Inside a pump cylinder, one piece is to press the packing home, back the inlet valve's spring and stop the valve. Zero is the front end of the packing's bronze support, forwards positive.

- Packing: in a 17 mm bore round an 11 mm plunger. Its free front edge is at −1.5 mm and must be pushed in by 0.4 mm. The face has a V groove 1.5 mm deep at 14 mm diameter.
- Support: must not be touched.
- Cylinder: 20 mm bore up to 5.5 mm, 18 mm up to 29 mm, then 20 mm again. The step at 5.5 mm can hold your part.
- Spring: 15 mm inside, 17.4 mm outside; its rear end belongs at 31 mm and should be gripped. Force 4 to 6 N.
- Valve: its hub ends at 40 mm when shut and must stop after 1.5 mm.

The plunger tip reaches 36 mm. Spare water volume costs flow. Fresh water, 0 to 689 bar each stroke; 6,000 a year.

Water pressure acts all round this piece and the direct forces are small, so a plastic will do. I turn it from PET rod, with the nose cut in a second chucking.

A flange 19.8 mm wide and 5 mm long sits behind the cylinder's step, from 0.5 to 5.5 mm, and so clears the support. From it a 16.8 mm nose, shaped to the packing's V, reaches back and squeezes the set by 0.4 mm.

Forwards, a 17.8 mm body fills the 18 mm part of the cylinder and runs on to 31 mm, where the spring rests. This takes up water volume that would otherwise be compressed on each stroke. A short 15.2 mm step grips the spring's end coil; beyond it the spigot drops to 14.6 mm, clear of the moving coils.

The spigot ends at 38.5 mm and stops the valve there. The bore is 11.5 mm, 0.25 mm clear of the plunger all round.

The part in CadQuery (millimetres):

```python
"""Spring retainer. Z = 0 is the rear face of its flange, 0.5 mm ahead of the support's front end; +Z points forwards."""

import cadquery as cq

EDGE = 0.5
PLUNGER_D = 11
CYLINDER_REAR = 263
CYLINDER_LENGTH = 75
CYLINDER_BORE = 20
WAIST_D = 18
SUPPORT_LENGTH = 27
PACKING = (17, 10)
PACKING_DEPTH, PACKING_VEE, PACKING_SQUEEZE = 11.5, 1.5, 0.4
GLAND_FLANGE, GLAND_GAP = 5, 0.5  # the spring retainer is also the gland, and stays clear of the support
SPRING_D = 17.4
SPRING_WIRE = 1.2
COIL_GRIP, COIL_SEAT = 0.2, 1.5  # the end coils grip retainer and valve, so the valve stays on its axis, and only with its hub inward
SLEEVE_BODY, SLEEVE_D, SLEEVE_BORE, SLEEVE_PLAY = 30.5, 14.6, 11.5, 0.2  # the long body fills dead space
VALVE_DISC = 4.5
VALVE_HUB = 3.5
VALVE_LIFT = 1.5
SEAT_X = CYLINDER_REAR + CYLINDER_LENGTH
SLEEVE_X = CYLINDER_REAR + SUPPORT_LENGTH + GLAND_GAP
PACKING_X, PACKING_FITTED = CYLINDER_REAR + SUPPORT_LENGTH - PACKING_DEPTH, PACKING[1] - PACKING_SQUEEZE
GLAND_NOSE = SLEEVE_X - PACKING_X - PACKING_FITTED
SLEEVE_LENGTH = SEAT_X - VALVE_DISC - VALVE_HUB - VALVE_LIFT - SLEEVE_X
COIL_BORE = SPRING_D - 2 * SPRING_WIRE


def half_section(points):
    """The outline to revolve about Z, from (diameter, z) points."""
    return cq.Workplane("XZ").polyline([(d / 2, z) for d, z in points]).close()


def coil_spigot(start, end):
    """Tight in the spring's end coil, and clear of the others."""
    return [(COIL_BORE + COIL_GRIP, start), (COIL_BORE + COIL_GRIP, start + COIL_SEAT), (SLEEVE_D, start + COIL_SEAT + 1), (SLEEVE_D, end - EDGE), (SLEEVE_D - 2 * EDGE, end)]


def vee(d):
    """How far the packing's front face is sunk at diameter d."""
    return PACKING_VEE * (1 - abs(2 * d - PACKING[0] - PLUNGER_D) / (PACKING[0] - PLUNGER_D))


GLAND = [*[(d, -GLAND_NOSE - vee(d)) for d in (SLEEVE_BORE, (PACKING[0] + PLUNGER_D) / 2, PACKING[0] - SLEEVE_PLAY)], (PACKING[0] - SLEEVE_PLAY, 0)]
SLEEVE = [(CYLINDER_BORE - SLEEVE_PLAY, 0), (CYLINDER_BORE - SLEEVE_PLAY, GLAND_FLANGE), (WAIST_D - SLEEVE_PLAY, GLAND_FLANGE), (WAIST_D - SLEEVE_PLAY, SLEEVE_BODY),
          *coil_spigot(SLEEVE_BODY, SLEEVE_LENGTH)]

sleeve = half_section([*GLAND, *SLEEVE, (SLEEVE_BORE, SLEEVE_LENGTH)]).revolve(360, (0, 0, 0), (0, 1, 0))

result = sleeve
```
